In a four-stage servo gearbox, this compound gear passes the motion from the second gear to the output gear. Zero height is the top of the gear below, on which it stands; sizes in mm.
- Turns freely on a fixed steel pin, 1.2 across.
- Driven by a PA6-GF30 pinion of module 0.3, 9 teeth, shift +0.4, at a centre distance of 6.0. That pinion has full teeth from -0.3 to 2.4, each 0.039 thinner at the pitch circle than its shift gives. The second gear's own wheel, 9.7 across, turns under this gear, with its top at -0.3.
- Drives a PA6-GF30 wheel of module 0.45, 22 teeth, shift -0.35, at 7.2 on the opposite side. That wheel lies between 2.7 and 5.45 and is lowered into mesh from above. Its teeth are 0.036 thicker at the pitch circle than its shift gives.
- A ceiling at 5.65 limits the height.
- At stall it takes in 0.082 N m and passes on 0.074, in either direction; normal running takes about a third.
- Greased, in humid air. 300,000 are needed each year.

Both neighbours are glass-filled nylon, so this gear is PBT-GF30: strong enough, little affected by damp, and not running against its own grade. Injection moulding makes wheel and pinion in one piece.

The centre distances settle the teeth: 31 on the wheel and 10 on the pinion. The wheel is 2.4 mm wide, which leaves 0.3 mm under the output wheel. At stall the pinion carries 0.074 / 0.00225 = 33 N, or about 87 MPa at its roots with a form factor of 0.33.

The pinion runs up to 5.45 mm, leaving 0.2 mm of end play under the ceiling. Its top is a plain thrust ring from which the teeth fall away over 0.2 mm, so the output wheel slides into mesh. The 1.24 mm bore runs the full height and keeps the gear upright between two loads at different levels. Three gate dimples under the wheel keep stubs clear of the second gear's wheel, which passes 0.3 mm below.

The part in build123d (millimetres):

```python
"""Third gear."""

from math import atan, cos, hypot, pi, radians, sin, sqrt, tan
from typing import NamedTuple
from build123d import *

LIP_LEAD = 0.2
STOP_CEILING = 27.0
SMALL_LEAD = 0.1
BRIDGE_TOP = 20.0
RUNNING_PLAY = 0.04  # on the diameter: the gear on its pin
UNIT_PLAY = 0.05
END_PLAY = 0.2  # between the top of the gear and the ceiling


class Teeth(NamedTuple):
    """Involute spur teeth. Shift, addendum and thicker, which shares the strength out between the gears of a pair, are in modules."""

    module: float
    count: int
    shift: float
    addendum: float
    thicker: float = 0.0

    @property
    def base_r(self):
        return self.module * self.count / 2 * cos(radians(PRESSURE_ANGLE))

    @property
    def tip_r(self):
        return self.module * (self.count / 2 + self.shift + self.addendum)

    @property
    def foot_r(self):
        """Where the flank ends and the round of the root begins."""
        return max(self.base_r, self.module * (self.count / 2 + self.shift - 1))

    @property
    def half_tooth(self):
        """Half the angle that a tooth takes up on the base circle."""
        pressure = radians(PRESSURE_ANGLE)
        return (pi / 2 + 2 * self.shift * tan(pressure) + self.thicker - BACKLASH) / self.count + tan(pressure) - pressure

    def roll(self, r):
        """The angle through which the involute has unwound at radius r."""
        return sqrt((r / self.base_r) ** 2 - 1)

    @property
    def root_r(self):
        """The bottom of the one arc that is tangent to both flanks of a gap."""
        foot = self.roll(self.foot_r)
        centre = foot + pi / self.count - self.half_tooth
        return self.base_r * (1 / cos(centre) - tan(centre) + foot)


PRESSURE_ANGLE, BACKLASH = 20, 0.03  # in modules, taken off each tooth; each pair together is thinner still
WHEEL_3 = Teeth(0.3, 31, -0.4, 0.9, 0.04)
PINION_3 = Teeth(0.45, 10, 0.35, 0.8, -0.15)
FACE_2 = 1.3
FACE_3 = 2.4
GEAR_CLEAR, CASE_CLEAR = 0.3, 0.25  # between wheels that pass over each other; between a wheel and the case
GEAR_2_WEB = 0.8
GEAR_2_Z = BRIDGE_TOP + CASE_CLEAR + GEAR_2_WEB - FACE_2
GEAR_3_Z = GEAR_2_Z + FACE_2 + GEAR_CLEAR
GEAR_3_H = STOP_CEILING - END_PLAY - GEAR_3_Z
TOOTH_LEAD = 0.2  # the tooth ends of a pinion fall away from its thrust ring, and lead the next wheel in
GATES, DIMPLE_D, DIMPLE_DEPTH = 3, 0.8, 0.3  # a ring of dimples under each moulded gear takes the stubs of its gates
GEAR_3_GATE_R = 2.8
PIN_B_D = 1.2
ABOVE = (Align.CENTER, Align.CENTER, Align.MIN)
FLANK_STEPS = 6


def level(z):
    return Plane.XY.offset(z)


def pin_hole(d, depth, lead=LIP_LEAD):
    """A hole with a lead-in at its mouth, which lies at the origin; it runs up."""
    with BuildPart() as hole:
        Cylinder(d / 2, depth, align=ABOVE)
        Cone(d / 2 + lead, d / 2, lead, align=ABOVE)
    return hole.part


def gear_outline(teeth, z, tooth_at=None, gap_at=None):
    """The outline of a spur gear at height z, with a tooth or a gap in the given direction."""
    step, foot, tip = 360 / teeth.count, teeth.roll(teeth.foot_r), teeth.roll(teeth.tip_r)

    def flank(roll, middle, side):
        r, angle = teeth.base_r * hypot(1, roll), radians(middle) + side * (teeth.half_tooth - roll + atan(roll))
        return r * cos(angle), r * sin(angle)

    first = gap_at + step / 2 if tooth_at is None else tooth_at
    involute = [foot + (tip - foot) * sqrt(k / FLANK_STEPS) for k in range(FLANK_STEPS + 1)]
    with BuildSketch(level(z)) as outline:
        with BuildLine():
            for k in range(teeth.count):
                middle = first + k * step
                for side in (-1, 1):
                    Spline(*[flank(roll, middle, side) for roll in involute])
                RadiusArc(flank(tip, middle, -1), flank(tip, middle, 1), -teeth.tip_r)
                root = Vector(teeth.root_r, 0).rotate(Axis.Z, middle + step / 2)
                ThreePointArc(flank(foot, middle, 1), root, flank(foot, middle + step, -1))
        make_face()
    return outline.sketch


def moulded_pinion(teeth, foot, top, tooth_at):
    """A pinion that ends in a plain thrust ring, from which its teeth fall away."""
    ring_r, past_r = teeth.root_r - UNIT_PLAY, teeth.tip_r + UNIT_PLAY
    with BuildPart() as pinion:
        extrude(gear_outline(teeth, foot, tooth_at=tooth_at), top - foot)
        with BuildSketch(Plane.XZ):
            Polygon((ring_r, top), (past_r, top - TOOTH_LEAD), (past_r, top), align=None)
        revolve(axis=Axis.Z, mode=Mode.SUBTRACT)
    return pinion.part


def gate_places(radius):
    return [Vector(0, radius).rotate(Axis.Z, 360 * k / GATES) for k in range(GATES)]


def gate_dimples(radius):
    with BuildPart() as dimples:
        with Locations(*gate_places(radius)):
            Cone(DIMPLE_D / 2, DIMPLE_D / 2 - UNIT_PLAY, DIMPLE_DEPTH, align=ABOVE)
    return dimples.part


with BuildPart() as gear:
    extrude(gear_outline(WHEEL_3, 0, gap_at=90), FACE_3)
    add(moulded_pinion(PINION_3, FACE_3, GEAR_3_H, -90))
    add(pin_hole(PIN_B_D + RUNNING_PLAY, GEAR_3_H, SMALL_LEAD), mode=Mode.SUBTRACT)
    add(gate_dimples(GEAR_3_GATE_R), mode=Mode.SUBTRACT)

result = gear.part
```
